- Snaps a hook's safety latch shut against the hook's tip.
- Datum: the latch pivot. The hook has a lug there, 7.5 mm thick, with a round stub of 9.2 mm on each side of it.
- The latch is a channel, 20 mm wide inside. Its web passes 7.5 mm from the pivot axis and can be pushed anywhere along the first 40 mm.
- The hook's neck offers a rest about 14 mm from the pivot, on both sides of the lug.
- The latch opens by 66°.
- Closing torque with the latch shut: at least 100 N mm, without twisting it to one side.
- Opened by thumb many times a day, outdoors.
- 12,000 a year.

To push without twist, the spring is wound in two halves, one on each side of the lug, joined by a bridge that presses on the middle of the latch's web. The two free ends, 13 mm long, rest on the hook's neck.

Between lug and latch each side has 6.25 mm. A coil of 1 mm wire with 4.3 turns at 1.1 mm pitch takes 5.7 mm. The coils are 10 mm inside, so they still clear the 9.2 mm stubs as they wind tighter.

Each half has a rate of 206,000 × 1⁴/(64 × 11 × 4.3) = 68 N mm per radian. Wound 50° when the latch is shut, the pair gives 119 N mm. Fully open, at 116°, each coil carries 138 N mm, which is 1,400 MPa in the wire. That is high, but within reach of good spring wire; its life is to be tested. Bare wire would rust outdoors, and at this stress a rust pit can start a crack, so the spring is wound from zinc-coated spring wire. It isn't plated after winding, which could make such hard wire brittle. Only the cut ends stay bare, and the wire carries no bending there.

The bridge sits 20 mm out and is 9 mm wide, enough to straddle the lug. The whole spring is bent from one length of wire. The model shows it fitted, with the latch shut. To be 50° wound there, each coil must be made with 1,501° instead of the 1,551° drawn, at a mean diameter of 11.4 mm.

The model, in build123d:

```python
"""Latch spring, as fitted with the latch shut: each coil is drawn wound up by 50 degrees, not in its free shape.

The origin is on the pivot's axis, in the middle of the lug; z lies along the pivot.
"""

from math import cos, hypot, pi, radians, sin
from build123d import *

LATCH_WIRE = 1  # spring wire, zinc-coated before winding
LATCH_COIL_R = 5.5
LATCH_COIL = 1551
LATCH_PITCH = 1.1
LATCH_LEG = 42


def polar(r, angle, at=(0, 0)):
    return at[0] + r * cos(radians(angle)), at[1] + r * sin(radians(angle))


def bent_wire(d, start, heading, toward, moves):
    """Wire that is fed, turned about itself, and bent (angle, radius) or coiled (angle, radius, pitch)."""
    at, way, toward = Vector(start), Vector(heading), Vector(toward)
    with BuildPart() as wire:
        with BuildLine():
            for word, amount, *bend in moves:
                if word == "FEED":
                    at = Line(at, at + way * amount) @ 1
                elif word == "TURN":
                    toward = toward.rotate(Axis((0, 0, 0), way), amount)
                else:
                    normal, steps = Axis((0, 0, 0), way.cross(toward)), amount // 60 + 1
                    turn, climb = amount / steps, normal.direction * sum(bend[1:]) / (2 * pi * bend[0])
                    for k in range(steps):  # two tangent arcs a step
                        chord, onward = (toward - toward.rotate(normal, turn) + climb * radians(turn)) * bend[0], way.rotate(normal, turn)
                        first, last = (way + climb * (k > 0)).normalized(), (onward + climb * (k < steps - 1)).normalized()
                        along = (first + last).dot(chord.normalized())
                        lead = chord.length / (along + hypot(along, (first - last).length))
                        middle, end = at + (chord + (first - last) * lead) / 2, at + chord
                        TangentArc(at, middle, tangent=first)
                        TangentArc(end, middle, tangent=-last)
                        at, way, toward = end, onward, toward.rotate(normal, turn)
        with BuildSketch(Plane(start, z_dir=heading)):
            Circle(d / 2)
        sweep()
    return wire.part


LATCH_SPRING = [("FEED", 13), ("BEND", LATCH_COIL, LATCH_COIL_R, LATCH_PITCH), ("FEED", 18), ("TURN", 90), ("BEND", 90, 2), ("FEED", 4.9), ("BEND", 90, 2), ("FEED", 18), ("TURN", -90),
                ("BEND", LATCH_COIL, LATCH_COIL_R, -LATCH_PITCH), ("FEED", 13)]
LATCH_SPRING_START = (*polar(-13, LATCH_LEG, polar(LATCH_COIL_R, LATCH_LEG + 90)), 9.2), (*polar(1, LATCH_LEG), 0), (*polar(1, LATCH_LEG - 90), 0)

result = bent_wire(LATCH_WIRE, *LATCH_SPRING_START, LATCH_SPRING)
```
